We have to fix a formed plastic thigh socket to a steel M36 x 1.5 thread, firmly but so that it can be unscrewed. Design the metal piece that is laminated into the socket's end. Heights are from the disc that carries the thread.

The male thread runs from 2.5 to 14 mm up. The shell's outside radius is 34 mm at 14 mm up and 47 mm at 34 mm up; its wall is 5 mm and varies. Braid and resin will fill the space between, but can be kept out below about 11 mm. An air valve of 28 mm diameter passes through the wall 43 mm up, on the side from which the fitter works. On that side a window can be cut through the shell up to 8.5 mm, and below 17 mm its inside can be cut away for the piece.

Each step brings 1000 N and 95 Nm, and turning on the foot brings 40 Nm. The thread must not creep loose. 400 a year.

The piece has to clamp a thread yet be buried in resin, so I split those jobs by height. The top is a closed ring that carries the arms. Below it, a vertical slit and a cross slit at 8.4 mm free two tongues of about 80 degrees. An M4 screw at 4 Nm draws them on the thread with about 5 kN. It must be of class 12.9, as an 8.8 takes only about 3 Nm. I estimate that this holds 85 Nm, still to be tested.

Three curved arms, 3.5 mm thick, rise to 34 mm. They keep 2 mm off the shell, so braid passes under them and resin takes up the shell's variation. A 6 mm hole in each ties the braid. The two arms on the screw's side stand 140 degrees apart, and the valve sits between them.

Such arms suit investment casting. Stainless 420 is hardened for the thread and the springing tongues, whose wall is only 2.5 mm.

CAD program (CadQuery, mm):

```python
"""Anchor."""

import math
import cadquery as cq

BLEND = 0.6  # inside corners of castings


def polar(r, angle):
    return r * math.cos(math.radians(angle)), r * math.sin(math.radians(angle))


BOSS_D = 36
SOCKET_WALL = 5
SOCKET_ROWS = [(-6, 16), (0, 22), (14, 34), (34, 47), (50, 53), (68, 56)]  # height, radius: the socket is round down here
ANCHOR_D = 41
ANCHOR_FROM = 0.3
ANCHOR_TO = 15
ARM_UNDER, ARM_T = 2, 3.5  # the laminate passes under the arms, and takes up the formed shell's tolerance
ARM_R, ARM_ROOT, ARM_TOP, ARM_HOLE, ARM_HOLE_R, ARM_WAYS = 44, 10, 34, 6, 30.5, (90, 200, 340)
ARM = [(10, 9, 0), (19, 11, 4), (26, 13, 6), (ARM_R, 14, 0)]  # half an arm: out, across, corner radius
LUG_R, LUG_Z, LUG_D, LUG_L, ANCHOR_SLIT = 21.5, 4.1, 7.4, 26, 1.6
CROSS_SLIT_Z, CROSS_SLIT, CROSS_SLIT_END = 8.4, 1.2, 3  # it frees two tongues of 80 degrees from the crown
PINCH_M = 4
PINCH_HOLE = 4.3


def socket_skin(z):
    """The radius at z, on a curve that passes smoothly through the given rows."""
    rows = SOCKET_ROWS
    k = min(max(sum(r[0] <= z for r in rows) - 1, 0), len(rows) - 2)
    before, a, b, after = rows[max(k - 1, 0)], rows[k], rows[k + 1], rows[min(k + 2, len(rows) - 1)]
    h = b[0] - a[0]
    t = (z - a[0]) / h
    start = (b[1] - before[1]) / (b[0] - before[0])
    end = (after[1] - a[1]) / (after[0] - a[0])
    return (1 + 2 * t) * (1 - t) ** 2 * a[1] + t * t * (3 - 2 * t) * b[1] + h * t * (1 - t) * ((1 - t) * start - t * end)


def socket_radius(z, inset):
    """From the axis to the surface that lies so far under the socket's skin."""
    h = z
    for _ in range(6):
        rise = (socket_skin(h + 1) - socket_skin(h - 1)) / 2
        length = math.hypot(1, rise)
        radius = socket_skin(h) - inset / length
        h = z - inset * rise / length
    return radius


def dish(inset, floor, top):
    """A round bowl that lies so far under the socket's skin."""
    count = math.ceil((top - floor) / 5)
    heights = [floor + (top - floor) * k / count for k in range(count + 1)]
    wall = [(socket_radius(z, inset), z) for z in heights]
    return (
        cq.Workplane("XZ")
        .moveTo(0, floor)
        .lineTo(*wall[0])
        .spline(wall[1:], includeCurrent=True)
        .lineTo(0, top)
        .close()
        .revolve(360, (0, 0, 0), (0, 1, 0))
    )


def arm_outline():
    corners = [(x, -y) for x, y, r in ARM] + [(x, y) for x, y, r in ARM[::-1]]
    arm = cq.Sketch().polygon(corners + corners[:1])
    for x, y, r in ARM:
        if r:
            arm = arm.vertices(cq.selectors.BoxSelector((x - 1, -y - 1, -1), (x + 1, y + 1, 1))).fillet(r).reset()
    return [arm.moved(cq.Location((0, 0, 0), (0, 0, 1), way)) for way in ARM_WAYS]


def anchor_arms():
    under_arms = dish(SOCKET_WALL + ARM_UNDER, ARM_ROOT, ARM_TOP)
    over_arms = dish(SOCKET_WALL + ARM_UNDER + ARM_T, ANCHOR_TO, ARM_TOP)
    outline = cq.Workplane("XY").placeSketch(*arm_outline()).extrude(ARM_TOP + 1)
    # the braid is tied through these, and the resin keys into them
    holes = (
        cq.Workplane("XY")
        .pushPoints([polar(ARM_HOLE_R, way) for way in ARM_WAYS])
        .circle(ARM_HOLE / 2)
        .extrude(ARM_TOP + 1)
    )
    return under_arms.cut(over_arms).intersect(outline).cut(holes)


def anchor_casting():
    crown = cq.Workplane("XY", origin=(0, 0, ANCHOR_FROM)).circle(ANCHOR_D / 2).extrude(ANCHOR_TO - ANCHOR_FROM)
    lug = cq.Workplane("YZ", origin=(0, -LUG_R, LUG_Z)).circle(LUG_D / 2).extrude(LUG_L / 2, both=True)
    web = cq.Workplane("XY", origin=(0, -LUG_R, LUG_Z)).box(LUG_L, LUG_R / 2, LUG_D, centered=(True, False, True))
    return (
        crown.union(anchor_arms())
        .union(lug)
        .union(web)
        .edges("%CIRCLE")
        .filter(lambda e: abs(e.Center().z - LUG_Z - LUG_D / 2) < 0.01)
        .fillet(BLEND)
        .cut(cq.Workplane("XY").circle(BOSS_D / 2).extrude(ARM_TOP))
    )


pinch = cq.Workplane("YZ", origin=(0, -LUG_R, LUG_Z))
anchor = (
    anchor_casting()
    .cut(pinch.circle(PINCH_HOLE / 2).extrude(-LUG_L))
    .cut(cq.Workplane("YZ", origin=(0, -LUG_R, LUG_Z)).circle(PINCH_M / 2).extrude(LUG_L))
    .cut(
        cq.Workplane("XY", origin=(0, -ANCHOR_D / 2, 0))
        .box(ANCHOR_SLIT, ANCHOR_D, CROSS_SLIT_Z, centered=(True, True, False))
    )
    .cut(
        cq.Workplane("XY", origin=(0, -CROSS_SLIT_END - ANCHOR_D / 2, CROSS_SLIT_Z))
        .box(2 * ANCHOR_D, ANCHOR_D, CROSS_SLIT, centered=(True, True, False))
    )
)

result = anchor
```
